One rail carries the fuse holders, breaker and surge protector of a PV combiner box. Electricians must be able to replace the bought devices with any made for the 35 mm rail of EN 60715. x runs from the case's middle, heights from the mounting plate.
- Row of devices with end stops: x = -92.1 to 66.1, under 1 kg.
- Device feet: recess 35.3 mm wide, hooks reaching 2 mm behind the rail's edges, slots of 1.1 mm for those edges. The feet stand 5 mm behind the rail's face and must not touch the plate.
- Plate: flat, with 3.9 mm tapping screws at x = -55 and 45 on the row's centre line. Their heads are 7.4 mm wide and 3.2 high, and devices sit over them.
- Case walls: x = ±92.8.
- Surroundings: sealed outdoor box, about 60 °C inside, some condensation.
- Quantity: 30,000 a year.

Any wholesaler's device has to fit, so the section is the standard one, 35 x 7.5 in 1 mm steel. It is the same all along, which suits roll forming from strip. Zinc plating keeps condensation from rusting it.

The 1 mm edges enter the feet's 1.1 mm slots. The trough is 27 mm wide, which leaves 4 mm of lip on each side for hooks that need 2. At 7.5 mm high, the rail holds the feet 2.5 mm clear of the plate. The screw heads lie in the trough, 7.5 - 1 - 3.2 = 3.3 mm below the devices.

The rail is 179 mm long, from x = -92.5 to 86.5. That covers the row and leaves 20.4 mm free at the right.

Seven slots of 15 x 5.3 mm are punched at 25 mm pitch. Both screws fall 2 mm from the middle of a slot, so there is play to either side, and their heads still overlap the slot's edges by 1 mm.

The model, in FreeCAD:

```python
"""DIN rail. x runs from the rail's own middle, which lies at x = -3 in the case; z from the mounting plate."""

import FreeCAD as App
import Part
from FreeCAD import Vector

RAIL_L, RAIL_W, RAIL_H, RAIL_T, RAIL_TROUGH, RAIL_BEND = 179, 35, 7.5, 1, 27, 0.8
RAIL_SLOT_L, RAIL_SLOT_W, RAIL_SLOT_PITCH, RAIL_SLOTS = 15, 5.3, 25, 7


def both_sides(half):
    return [(-x, y) for x, y in reversed(half)] + half


def bend_edges(shape, corners):
    """Edges along the rail that run through these corners of its section."""
    return [
        e
        for e in shape.Edges
        if abs(e.Length - RAIL_L) < 1e-4
        and any(
            abs(e.CenterOfMass.y - y) < 1e-4 and abs(e.CenterOfMass.z - z) < 1e-4
            for y, z in corners
        )
    ]


def slot(x):
    """Slot with round ends, centred on x."""
    r = RAIL_SLOT_W / 2
    d = RAIL_SLOT_L / 2 - r
    wire = Part.Wire([
        Part.LineSegment(Vector(x - d, -r, 0), Vector(x + d, -r, 0)).toShape(),
        Part.Arc(Vector(x + d, -r, 0), Vector(x + d + r, 0, 0), Vector(x + d, r, 0)).toShape(),
        Part.LineSegment(Vector(x + d, r, 0), Vector(x - d, r, 0)).toShape(),
        Part.Arc(Vector(x - d, r, 0), Vector(x - d - r, 0, 0), Vector(x - d, -r, 0)).toShape(),
    ])
    return Part.Face(wire).extrude(Vector(0, 0, RAIL_T))


# faces of the web, towards the trough and away from it
inner, outer = RAIL_TROUGH / 2 - RAIL_T, RAIL_TROUGH / 2
below = both_sides([(outer, 0), (outer, RAIL_H - RAIL_T), (RAIL_W / 2, RAIL_H - RAIL_T)])
above = both_sides([(inner, RAIL_T), (inner, RAIL_H), (RAIL_W / 2, RAIL_H)])
outline = below + above[::-1]
section = Part.makePolygon([Vector(-RAIL_L / 2, y, z) for y, z in outline + outline[:1]])
rail = Part.Face(section).extrude(Vector(RAIL_L, 0, 0))

# inside and outside of the bends
tight = both_sides([(inner, RAIL_T), (outer, RAIL_H - RAIL_T)])
wide = both_sides([(outer, 0), (inner, RAIL_H)])
rail = rail.makeFillet(RAIL_BEND, bend_edges(rail, tight))
rail = rail.makeFillet(RAIL_BEND + RAIL_T, bend_edges(rail, wide))

slots = [slot((i - (RAIL_SLOTS - 1) / 2) * RAIL_SLOT_PITCH) for i in range(RAIL_SLOTS)]
rail = rail.cut(Part.makeCompound(slots))

result = rail
Part.show(result)
```
